- A cabinet wall of 2 mm steel is screwed to the chassis at its lower rear corner. This part must keep the screws from tearing or denting the sheet.
- Datum: that corner of the wall; x runs forward, z up.
- Three M6 screws pass through at (38, 78), (16, 74) and (18, 22), into a 6 mm steel plate behind the wall.
- The wall is only 55 mm wide here up to z = 37. Above that, a wheel arch of 97 mm radius curves away forward.
- Load: 410 N up or down per side, when someone leans on the machine's handle.
- Seen from outside, and splashed by the wheel.
- One at each side: 120 a year.

Thin sheet under three screw heads is the weak point, so I double it from outside. A flat plate of 2 mm DC01 makes 4 mm under the heads and spreads their pressure. Only the same screws hold it, so it takes no sure share of the 410 N: each screw presses on the wall's own 2 mm with 137 / (6 × 2) = 11 MPa, or 34 MPa if one screw bears it all. DC01 yields at 140 MPa or more, so the wall doesn't tear.

The plate is 50 × 88 mm. It starts 2 mm inside the wall's rear and lower edges and ends 3 mm short of the arch at its narrowest place, so no edge overhangs to catch a cord. One piece under all three heads can't turn with a screw that is being tightened, as separate washers can.

The holes are 6.6 mm, which lets the screws find their threads after the cabinet has been set in place. Corners are rounded to 4 mm so that paint holds on them. The plate is flat and has no hand, so one laser-cut shape serves both sides.

The part in build123d (millimetres):

```python
"""Corner plate.

The origin lies on the floor under the wheel axle; x runs rearward and y up.
The wall's lower rear corner, the brief's datum, is at (152, 158).
"""

from build123d import *

CLEAR = {3: 3.4, 4: 4.5, 5: 5.5, 6: 6.6, 8: 9, 10: 11}  # clearance holes
SHEET = 2
REAR_SCREWS = [(114, 236), (136, 232), (134, 180)]
CORNER_PLATE = (100, 150, 160, 248)


def rod(d, z0, z1, at=((0, 0),), mode=Mode.ADD):
    with Locations(*[(x, y, (z0 + z1) / 2) for x, y in at]):
        Cylinder(d / 2, abs(z1 - z0), mode=mode)


def bore(d, z0, z1, at=((0, 0),)):
    rod(d, z0, z1, at, Mode.SUBTRACT)


def pad(w, h, r, z0, z1, at=((0, 0),), mode=Mode.ADD):
    """A rectangle with round corners, raised from z0 to z1."""
    with BuildSketch(Plane.XY.offset(z0)) as outline:
        with Locations(*at):
            RectangleRounded(w, h, r)
    extrude(outline.sketch, z1 - z0, dir=(0, 0, 1), mode=mode)


def plate(limits, r, thick):
    x0, x1, y0, y1 = limits
    pad(x1 - x0, y1 - y0, r, 0, thick, [((x0 + x1) / 2, (y0 + y1) / 2)])


with BuildPart() as p:
    plate(CORNER_PLATE, 4, SHEET)
    bore(CLEAR[6], 0, SHEET, REAR_SCREWS)

result = p.part
```
